- The part covers the cross leg of a Z-shaped busway section, between two square elbows.
- Datum: middle of the leg; x along it, z = 0 on the side channels' flanges, +z upward. Corners of the centre line are at x = ±250. The run leaves toward -y at x = -250 and toward +y at x = 250.
- End covers with a 128 mm wide tray section, 26 mm high above the flanges, join it at both corners. Their rims have an inward bead 1.5 wide and 3 high, which must run on.
- Flanges reach y = ±44, with 6.2 mm holes: at y = 35, x = -220, -160, -40 and 160; at y = -35, x = -160, -40, 160 and 220.
- Washers 14 mm across sit on these holes. Two labels, 54 mm wide, must lie flat between the rows.
- It takes 90 kg from above, shared with the channels. Fault forces pull the two bolt rows apart.
- The +y edge must be visibly deeper, to show phase order.
- Indoors, painted; 1,000 a year.

The tray section has to continue round both corners, so this is a sawn length of an aluminium 6063-T6 extrusion, welded to its neighbours.

The elbows turn opposite ways, which makes the two 45° cuts parallel. The plan is a parallelogram: each long edge is 500 mm and the whole is 628 mm over its tips as sawn. Both outer tips are then rounded to 3 mm.

Floor and walls are 3 mm thick. The 23 mm walls stiffen the floor under the load from above, and the floor itself ties the bolt rows together. The eight 6.2 mm holes fit M6 bolts closely, so that the rows take up a fault force with little slip.

Between the washers the floor is flat for 70 - 14 = 56 mm, enough for the 54 mm labels.

A 9 mm lip hangs from the +y edge and a 2 mm lip from the other, so the phase order shows from the side.

The model, in FreeCAD:

```python
"""Top middle cover."""

import math

import FreeCAD as App
import Part
from FreeCAD import Vector

OFFSET = 500
WIDTH = 128
HEIGHT = 114
WALL = 3
CORNER = OFFSET / 2
TRAY = 23  # depth inside the rims
BEAD_OUT, BEAD_HIGH = 1.5, 3  # along the rims, for hanger clamps
ROOT_CHAMFER = 2.5
LEFT_LIP, RIGHT_LIP = 9, 2
LEFT_RIB, RIGHT_RIB = 8, 3
RIB_AT, RIB_TIP, RIB_ROOT = 46, 2.5, 4
PROFILE_R = 0.5
CORNER_R = 3  # outside the elbows
COVER_HIGH = WALL + TRAY
BOLT_HOLE = 6.2  # covers and flanges are drilled together before coating, clamped on a steel dummy of the insulated bars between the channels
BOLT_ROW = 35  # the bottom cover under this leg has the same pattern
CORNER_BOLT = 30
FIRST_BOLT = 90
MIDDLE_BOLT = -40
MIDDLE_HOLES = [(x, side * BOLT_ROW) for side in (1, -1)
                for x in (MIDDLE_BOLT, FIRST_BOLT - CORNER, CORNER - FIRST_BOLT, side * (CORNER_BOLT - CORNER))]


def cover_outline(lip):
    """The extrusion's corners as (y, z); lip is the sign of y on the side of the deep lip."""
    edge, rim = WIDTH / 2, WIDTH / 2 - WALL
    bead = rim - BEAD_OUT
    tray = [(edge, COVER_HIGH), (bead, COVER_HIGH), (bead, COVER_HIGH - BEAD_HIGH), (rim, COVER_HIGH - BEAD_HIGH),
            (rim, WALL + ROOT_CHAMFER), (rim - ROOT_CHAMFER, WALL)]
    left = [(RIB_AT, 0), (RIB_AT, -LEFT_RIB), (RIB_AT + RIB_TIP, -LEFT_RIB), (RIB_AT + RIB_ROOT, 0), (rim, 0),
            (rim, BEAD_HIGH - LEFT_LIP), (bead, BEAD_HIGH - LEFT_LIP), (bead, -LEFT_LIP), (edge, -LEFT_LIP)]
    right = [(RIB_AT, 0), (RIB_AT, -RIGHT_RIB), (RIB_AT + RIB_ROOT, -RIGHT_RIB), (RIB_AT + RIB_ROOT, 0), (rim, 0),
             (rim, -RIGHT_LIP), (edge, -RIGHT_LIP)]
    return [(lip * y, z) for y, z in left + tray + [(-y, z) for y, z in reversed(right + tray)]][::lip]


def cover_profile(lip):
    """The extrusion's section at x = -OFFSET, with all its corners rounded."""
    corners = [Vector(-OFFSET, y, z) for y, z in cover_outline(lip)]
    arcs = []
    for i, corner in enumerate(corners):
        back = (corners[i - 1] - corner).normalize()
        ahead = (corners[(i + 1) % len(corners)] - corner).normalize()
        inward = (back + ahead).normalize()
        half_angle = back.getAngle(ahead) / 2
        trim = PROFILE_R / math.tan(half_angle)
        middle = corner + inward * (PROFILE_R / math.sin(half_angle) - PROFILE_R)
        arcs.append((corner + back * trim, middle, corner + ahead * trim))
    edges = []
    for i, arc in enumerate(arcs):
        edges.append(Part.Arc(*arc).toShape())
        edges.append(Part.LineSegment(arc[2], arcs[(i + 1) % len(arcs)][0]).toShape())
    return Part.Face(Part.Wire(edges))


def mitre_tips(hand):
    """The two sharp corners of a middle cover's plan."""
    return [(end * (CORNER + WIDTH / 2), -end * hand * WIDTH / 2) for end in (1, -1)]


def tip_centre(x, y):
    return x - math.copysign(CORNER_R, x), y - math.copysign(CORNER_R, y)


def cover(lip, plan, tips, holes):
    """A length of the extrusion, sawn to the plan, rounded at the mitres' tips and drilled."""
    length = cover_profile(lip).extrude(Vector(2 * OFFSET, 0, 0))
    points = [Vector(x, y, -HEIGHT) for x, y in plan]
    sawn = Part.Face(Part.makePolygon(points + points[:1])).extrude(Vector(0, 0, 2 * HEIGHT))
    length = length.common(sawn)
    for x, y in tips:
        block = Part.makeBox(2 * CORNER_R, 2 * CORNER_R, HEIGHT, Vector(x - CORNER_R, y - CORNER_R, -HEIGHT / 2))
        rounding = Part.makeCylinder(CORNER_R, HEIGHT, Vector(*tip_centre(x, y), -HEIGHT / 2))
        length = length.cut(block.cut(rounding))
    for x, y in holes:
        length = length.cut(Part.makeCylinder(BOLT_HOLE / 2, HEIGHT, Vector(x, y, -HEIGHT / 2)))
    return length


lip = 1

half = WIDTH / 2
plan = [(lip * half - CORNER, -half), (lip * half + CORNER, -half), (CORNER - lip * half, half), (-CORNER - lip * half, half)]

result = cover(lip, plan, mitre_tips(lip), [(x, lip * y) for x, y in MIDDLE_HOLES])
Part.show(result)
```
